Around a still outlet screen, a cage of pins turns and throws grinding beads away from it. This piece is the cage's driven end, and joins the pins to the mill's shaft.

- Hexagon shaft, 49.4 mm across flats, 1,000 rpm; up to 290 Nm if the cage jams.
- Eight hardened stainless pins, 16 m6 (16.007 to 16.018 mm), equally spaced on a 174 mm circle. They carry a ring at their far ends and have no other hold, so they must stay tight from 20 to 80 °C.
- An 80 mm sleeve presses on one face and an 80 mm cap on the other, both with 57.1 mm bores, at 40 kN. Both joints must keep slurry from the shaft; O-rings of 64 x 3 mm are in stock.
- Chamber bore 276 mm.
- Slurry must be able to pass through the piece.
- 60 a year, at a low price.

Beads strike the pins far more than this plate, so it needn't be hardened. I make it from 20 mm plate in 304, which resists the slurry and costs less. It is 210 mm across, which leaves 10 mm of metal outside each pin hole.

The pins are held by grip alone. Reaming to 15.97 mm, with a tolerance of 0.018 mm above that, leaves at least 0.019 mm of interference. The plate grows more than the pins when hot, but over 60 K that loosens a 16 mm fit by only about 0.006 mm. A jam loads each pin with 290 / 0.087 / 8 = 417 N.

The broached hexagon is 49.5 mm across flats, with reliefs in its corners. An O-ring groove 2.3 mm deep in each face seals against sleeve and cap.

Eight 26 mm holes on a 130 mm circle let slurry through. They start as pilot holes, through which the laser-cut blank is screwed down for grooving.

The model, in FreeCAD:

```python
"""Cage hub."""

from math import cos, radians

import FreeCAD as App
import Part
from FreeCAD import Vector

PLATE = 20
HEX = 49.5
STACK_BORE = 57.1
STACK_GROOVE, STACK_GROOVE_H, STACK_GROOVE_R = (64, 72), 2.3, 0.5  # the slurry presses the O-ring against the inner wall
CAGE_D = 210
CAGE_PINS = (8, 174)  # count, pitch circle diameter
CAGE_HOLE = 15.97

Z = Vector(0, 0, 1)


def stack_grooves(t):
    """An O-ring groove in each face."""
    inner_d, outer_d = STACK_GROOVE
    rings = []
    for z in (0, t):
        base = Vector(0, 0, z - STACK_GROOVE_H)
        ring = Part.makeCylinder(outer_d / 2, 2 * STACK_GROOVE_H, base).cut(
            Part.makeCylinder(inner_d / 2, 2 * STACK_GROOVE_H, base)
        )
        rims = [e for e in ring.Edges if isinstance(e.Curve, Part.Circle)]
        rings.append(ring.makeFillet(STACK_GROOVE_R, rims))
    return rings


def hole_circle(d, pitch_d, start, count):
    # the seam of each cylinder faces the hub axis
    hole = Part.makeCylinder(d / 2, PLATE, Vector(-pitch_d / 2, 0, 0))
    return [hole.rotated(Vector(), Z, 180 + start + i * 360 / count) for i in range(count)]


def hub_plate(flats):
    count, pitch_d = CAGE_PINS
    corner = Vector(flats / cos(radians(30)) / 2, 0, 0)
    corners = [App.Rotation(Z, 60 * i).multVec(corner) for i in range(6)]
    hexagon = Part.Face(Part.makePolygon(corners + corners[:1]))
    plate = Part.makeCylinder(CAGE_D / 2, PLATE).cut(hexagon.extrude(Vector(0, 0, PLATE)))
    plate = plate.cut(hole_circle(CAGE_HOLE, pitch_d, 0, count))
    plate = plate.cut(hole_circle(26, 130, 22.5, 8))
    return plate.cut(hole_circle(3, STACK_BORE - 1, 0, 6))  # corner reliefs


result = hub_plate(HEX).cut(stack_grooves(PLATE)).removeSplitter()
Part.show(result)
```
